At the tail of our warehouse robot two copper plates meet the charger's brushes, at 48 V and 28 A. I need what holds them on the steel tail panel and keeps them apart from it. 300 a year.

Datum is the middle of the pair. Each copper plate is 80 wide, 50 high and 12 thick, centred 50 to the side, with M6 threads 22 either side of its own centre and one at the centre for its cable lug. The lugs go on the back of the copper, and the cables rise to them from below, outside the panel.

The panel has a window 196 wide, from 28 below the datum to 24 above. Its M6 threads are at 115 to each side, 30 up and down. Each brush presses with 50 N. The air is dry but dusty.

One flat plate of 15 mm glass-polyester GPO-3, milled from sheet, does both jobs. It insulates, takes up hardly any water, and its glass mat keeps it from cracking under a brush that lands hard. Acetal would do all that and is easier to mill, but it burns on once lit, and at 28 A a loose lug or a worn brush can get hot enough to light it. GPO-3 goes out by itself. Its glass soon blunts steel cutters, so it is milled with carbide, and the dust is drawn off.

It measures 256 x 84, so 17 mm of plastic shows above and below the copper, and the copper plates stand 20 mm apart. Four screws hold it to the panel's threads. The screws into the copper go in from behind; their washers sit in the window, at least 18 mm from its edge.

The lugs must lie on bare copper, so behind each plate a 20 mm slot runs from 10 mm above the middle out through the lower edge. Its 15 mm depth takes lug, screw head and cable. That leaves 32 mm of height over each slot. There the brushes bend 1,200 mm³ with at most 50 N x 65 mm = 3.3 N m, under 3 MPa.

The part in CadQuery (millimetres):

```python
"""Contact insulator. The origin is the datum, on the panel's outer face; y points down and z out toward the brushes."""

import cadquery as cq

CLEAR = {3: 3.4, 4: 4.5, 5: 5.5, 6: 6.6, 8: 9, 10: 11, 12: 13.5}

INSULATOR_HOLES = [(115, -30), (115, 30), (-115, -30), (-115, 30)]
CONTACTS, CONTACT_HOLES = (50, -50), [(22, 0), (-22, 0)]

part = (
    cq.Workplane("XY")
    .box(256, 84, 15, centered=(True, True, False))  # GPO-3 sheet, which goes out by itself
    .edges("|Z")
    .fillet(6)
    .faces(">Z")
    .workplane(origin=(0, 0, 0))
    .pushPoints(INSULATOR_HOLES + [(x + u, v) for x in CONTACTS for u, v in CONTACT_HOLES])
    .hole(CLEAR[6])
    .pushPoints([(x, 40) for x in CONTACTS])
    .slot2D(100, 20, 90)
    .cutBlind(-15)  # the cable lugs lie on the copper itself
)

result = part
```
